In a monochromator, a geared motor hangs its shaft down through the lid and turns a diffraction grating. Design the piece between shaft and grating.

All depths are below the motor's seat:
- Shaft: 6 mm, ending at 13.5, with a 0.5 mm deep flat from 4 down.
- Grating: 25 x 25 x 6 mm, its centre at 26. Its ruled face must lie on the shaft's axis, so that the beam does not wander as it turns.
- Home sensor: inductive, 6 mm across, 21 mm from the axis, its face at 5. It sees metal within 2 mm.
- Light passes close by: below 14, stay within 18 mm of the axis. Above that, 30 mm is free up to a depth of 5; the heads of the motor's screws reach down to 4.5. The floor is at 50.

The grating weighs about 10 g, and its angle must not slip. Stray reflections are unwelcome. 1,200 a year.

Three jobs meet here: a hub for the shaft, a back for the grating and a vane for the sensor. All three fit in one side profile, 25 mm wide like the grating, so the part is milled from solid aluminium and anodised black.

The hub lies between 6 and 13.5 mm below the seat. Its reamed 6 mm bore takes the shaft, and an M3 set screw bears on the flat. The hub's lower face is also the ledge that the grating butts against, which puts the grating's centre at 13.5 + 12.5 = 26 mm.

A 4 mm back plate stands with its front 6 mm behind the axis, and the grating is glued to it. The grating is 6 mm thick, so its ruled face falls on the axis without adjustment. The plate's rear corners turn at a radius of 16 mm, inside the 18 allowed.

On the other side, a 2 mm vane reaches out to 24 mm. It passes 1 mm from the sensor, and its edge gives the home signal.

The model, in CadQuery:

```python
"""Grating holder. Hangs on the motor's shaft, and keeps the grating's face on that axis. The grating butts on its ledge; its vane trips the home sensor. z is the depth below the motor's seat, so the model stands upside down."""

import cadquery as cq

holder = (
    cq.Workplane("XZ")
    .polyline([(-10, 6), (24, 6), (24, 8), (8, 8), (8, 13.5), (-6, 13.5), (-6, 39), (-10, 39)])
    .close()
    .extrude(12.5, both=True)
    .cut(cq.Workplane("XY", origin=(0, 0, 6)).circle(6 / 2).extrude(13.5 - 6))
    .cut(cq.Workplane("YZ", origin=(2, 0, 10.5)).circle(3 / 2).extrude(8 - 2))
)

result = holder
```
